- Closes the neck of a small air valve for good and is the bearing for the cam that opens it.
- Depths are from the neck's top face. The neck, in PBT-GF30, has a 10 mm bore down to a ledge at 2.0, where it narrows to 8.4 mm. A lead-in widens the bore from 10 mm at 0.3 to 10.5 mm at the top face.
- The cam's disc, 8.15 mm across with one flat 3.5 mm from its axis, lies from 1.4 to 2.3. Its upper face presses upward on this part.
- The cam's 6.2 mm journal passes through and turns 90°.
- Thrust: 60 N as the valve opens at 15 bar.
- A knob turns 0.2 mm above the neck, so nothing may stand proud.
- The bearing is greased once, at assembly. 100,000 a year.

It must never come loose and has no room for screws, so it is ultrasonically welded. That calls for the neck's own resin, PBT-GF30, and it is injection moulded.

A 9.4 mm nose, 0.6 mm long, drops to the ledge and sets the depth. Above it the disc is 10.3 mm across: 0.15 mm a side melts into the 10 mm bore, and the 0.3 mm gap round the nose takes the melt. The weld is 1.1 mm long, so 60 N over π × 10 × 1.1 = 35 mm² is 1.7 MPa.

The nose is recessed to 8.4 mm for the cam's disc, which bears on the recess's floor. The hole is 6.45 mm, 0.25 mm over the journal. That leaves about 18 mm² of thrust face, or 3.3 MPa. The mould's core forms the whole hole, so no parting line crosses the bearing.

The model, in build123d:

```python
"""Cover, top face up: z = 0 is the nose's end, 2.0 below the neck's top face.

NECK_TOP, COVER_Z and CAM_Z are heights above the valve's base.
"""

from build123d import *

PLAY = 0.25
NECK_TOP = 31.5
CAM_BORE = 8.4
SHEAR, WELD_L, TRAP_W, TRAP_L, WELD_LEAD = 0.15, 1.1, 0.3, 0.6, 0.3
COVER_D = 10
COVER_T = WELD_LEAD + WELD_L + TRAP_L
COVER_Z = NECK_TOP - COVER_T
JOURNAL_D = 6.2
CAM_Z = COVER_Z + TRAP_L
BASE = (Align.CENTER, Align.CENTER, Align.MIN)


def welded_disc(bore, thickness):
    """The nose that bottoms in the body and leaves the trap round it, and the shear step."""
    with BuildPart() as disc:
        Cylinder(bore / 2 - TRAP_W, TRAP_L, align=BASE)
        with Locations((0, 0, TRAP_L)):
            Cylinder(bore / 2 + SHEAR, thickness - TRAP_L, align=BASE)
    return disc.part


with BuildPart() as cover:
    add(welded_disc(COVER_D, COVER_T))
    Cylinder(CAM_BORE / 2, CAM_Z - COVER_Z, align=BASE, mode=Mode.SUBTRACT)
    Hole((JOURNAL_D + PLAY) / 2)

result = cover.part
```
